One end of a toy's drive axle can lift, and something must press it down with about 0.3 N so that its tyre keeps some grip. You have one fixing: a 2.2 mm screw that clamps between a boss of 5.4 mm and a post below it. The boss has a 3.6 mm spigot round the screw, pointing down. From the screw's axis and the post's end face: the 2 mm axle crosses 11.8 mm ahead, its top 0.9 mm below the face, and it can rise 0.35 mm there. To the left, a wall stands 3.6 mm from the screw, parallel to the line ahead. To the right, from 1.5 mm on, the axle has a turning collar that must not be touched. The toy runs for hours, with grease about. 100,000 a year.

A leaf clamped at the screw does this in one piece. I stamp it from 0.15 mm stainless spring strip: 1.5 mm wide, bent at 3.7 mm from the screw, and running to 14 mm so that it always reaches past the axle.

In place it slopes down by 6.3°; free, it is bent 5.5° further, and that gives the 0.3 N. With the axle fully up the force is about 0.43 N, and the stress where the leaf leaves the eye, 8.6 mm from the axle, 0.43 × 8.6/0.0056 = 660 MPa, which hard strip can stand.

The leaf lies 1 mm to the left of the screw, to stay away from the collar. A single screw would let it turn, so the eye is 7 mm wide with square corners: they meet the wall after about 0.1 mm. The 3.7 mm hole centres on the spigot, not on the screw's thread.

The model, in FreeCAD:

```python
"""Axle spring. An eye, and a leaf along y that is bent down onto the drive axle."""

import math
import FreeCAD as App
import Part
from FreeCAD import Vector

SEAT = 1.2  # under a short screw's head
SHAFT_D = 2
WHEEL_D = 18
AXLE_Z = WHEEL_D / 2
CARRIER_SCREWS = [(0, 11.5, 4.9), (-2.6, -11.8, 9.7)]  # x, y from the middle of the axle, and z of the seat of each screw's head; the second screw holds the spring
LEAF_T, LEAF_W, LEAF_EYE, LEAF_HOLE = 0.15, 1.5, (7, 5.4), 3.7
LEAF_X = -1  # from its screw: the leaf stays off the axle's collar however the eye turns in its play
LEAF_ROOT = 3.7
LEAF_TIP = 14
LEAF_R = 1.5
Z = Vector(0, 0, 1)

LEAF_AT = Vector(*CARRIER_SCREWS[1]) + Z * SEAT  # the post's end face, on the screw's axis; the part's own origin lies there
LEAF_ANGLE = math.atan((LEAF_AT.z - AXLE_Z - SHAFT_D / 2) / (-LEAF_AT.y - LEAF_ROOT))  # down to the axle, as it sits
LEAF_BEND = LEAF_ANGLE * (LEAF_R + LEAF_T / 2)  # length of the bend in the flat
LEAF_SIDES = [[(way * LEAF_EYE[0] / 2, -LEAF_EYE[1] / 2), (way * LEAF_EYE[0] / 2, LEAF_EYE[1] / 2 - 0.6), (LEAF_X + way * LEAF_W / 2, LEAF_ROOT - 0.5)] for way in (1, -1)]
LEAF_EDGE = LEAF_SIDES[0] + LEAF_SIDES[1][::-1]  # the eye's square corners meet the wall


def on_bend(radius, angle):
    """A point of the bend, on the leaf's low x side."""
    return Vector(LEAF_X - LEAF_W / 2, LEAF_ROOT + radius * math.sin(angle), -LEAF_R + radius * math.cos(angle))


low, high = LEAF_R, LEAF_R + LEAF_T
root = Vector(0, LEAF_HOLE / 2 + 0.5 - LEAF_ROOT, 0)
tip = Vector(0, math.cos(LEAF_ANGLE), -math.sin(LEAF_ANGLE)) * (LEAF_TIP - LEAF_ROOT - LEAF_BEND)
low_start, low_end = on_bend(low, 0), on_bend(low, LEAF_ANGLE)
high_start, high_end = on_bend(high, 0), on_bend(high, LEAF_ANGLE)
profile = Part.Wire([
    Part.makePolygon([low_start + root, low_start]).Edges[0],
    Part.Arc(low_start, on_bend(low, LEAF_ANGLE / 2), low_end).toShape(),
    Part.LineSegment(low_end, low_end + tip).toShape(),
    Part.LineSegment(low_end + tip, high_end + tip).toShape(),
    Part.LineSegment(high_end + tip, high_end).toShape(),
    Part.Arc(high_end, on_bend(high, LEAF_ANGLE / 2), high_start).toShape(),
    Part.LineSegment(high_start, high_start + root).toShape(),
    Part.LineSegment(high_start + root, low_start + root).toShape(),
])
leaf = Part.Face(profile).extrude(Vector(LEAF_W, 0, 0))

eye = Part.Face(Part.makePolygon([Vector(x, y, 0) for x, y in LEAF_EDGE + LEAF_EDGE[:1]])).extrude(Z * LEAF_T)
hole = Part.makeCylinder(LEAF_HOLE / 2, LEAF_T + 2, Vector(0, 0, -1))
spring = eye.fuse(leaf).removeSplitter().cut(hole)

result = spring
Part.show(result)
```
